Needed: the piece that closes the top of a two-bladed folding propeller hub, 300 a year. Take the shaft's axis as datum. Two 8 mm bosses, on which the blades swing, stand at x = ±17 mm, each with an M3 thread. Two 7 mm posts stand at y = ±11 mm, with clearance holes for long M3 screws that go down into the motor. All four tops are level. A wave spring, 14 mm across, lies round each boss and pushes up with 25 N, so it needs a flat face above it. At 5,300 rpm each blade pulls outward with about 1 kN, and your piece should tie the tops of the bosses together. It spins in open air, so keep it light and balanced.

All four seats are level, so a flat plate does the whole job: 3 mm 6061, cut by laser, tumbled to take the sharp edges off and anodised.

The outline wraps the four seats like a band, 51 mm long and 31 mm wide. Its ends have an 8.5 mm radius, which covers the 14 mm springs. It is the same on both sides of the shaft, so it balances. Four 3.4 mm holes pass the M3 screws, and there is a 10 mm hole in the middle.

If the cap takes half of each blade's pull, 500 N runs through its middle. Across the three holes there, 14.2 mm of width is left, or 43 mm² of metal, so the stress is 12 MPa.

CAD program (FreeCAD, mm):

```python
"""Propeller cap."""

import math
import FreeCAD as App
import Part
from FreeCAD import Vector

CLEAR = {2.2: 2.5, 2.5: 2.9, 2.9: 3.2, 3: 3.4, 4: 4.5}  # clearance holes
BLADE_PIVOT = 17
HUB_POST = 11
POST_D = 7
CAP_T = 3


def polar(radius, angle):
    return radius * math.cos(math.radians(angle)), radius * math.sin(math.radians(angle))


def lobes(*circles):
    """The outline that a band takes round circles (x, y, r), listed anticlockwise."""
    ways = [math.degrees(math.atan2(b[1] - a[1], b[0] - a[0]) - math.acos((a[2] - b[2]) / math.dist(a[:2], b[:2]))) for a, b in zip(circles, [*circles[1:], circles[0]])]

    def rim(c, angle):
        x, y = polar(c[2], angle)
        return Vector(c[0] + x, c[1] + y, 0)

    edges = []
    for k, circle in enumerate(circles):
        before, after = ways[k - 1], ways[k - 1] + (ways[k] - ways[k - 1]) % 360
        edges.append(Part.Arc(rim(circle, before), rim(circle, (before + after) / 2), rim(circle, after)).toShape())
        edges.append(Part.LineSegment(rim(circle, after), rim(circles[(k + 1) % len(circles)], after)).toShape())
    return Part.Face(Part.Wire(edges))


def bore(points, d, depth):
    return [Part.makeCylinder(d / 2, depth, Vector(x, y, 0)) for x, y in points]


HUB_POSTS, BLADE_PIVOTS = [(0, -HUB_POST), (0, HUB_POST)], [(BLADE_PIVOT, 0), (-BLADE_PIVOT, 0)]


def hub_plan(r):
    return lobes((BLADE_PIVOT, 0, r), (0, HUB_POST, POST_D / 2 + 1), (-BLADE_PIVOT, 0, r), (0, -HUB_POST, POST_D / 2 + 1))


cap = hub_plan(8.5).extrude(Vector(0, 0, CAP_T))
holes = bore(HUB_POSTS + BLADE_PIVOTS, CLEAR[3], CAP_T)
holes += bore([(0, 0)], 10, CAP_T)
cap = cap.cut(holes)

result = cap
Part.show(result)
```
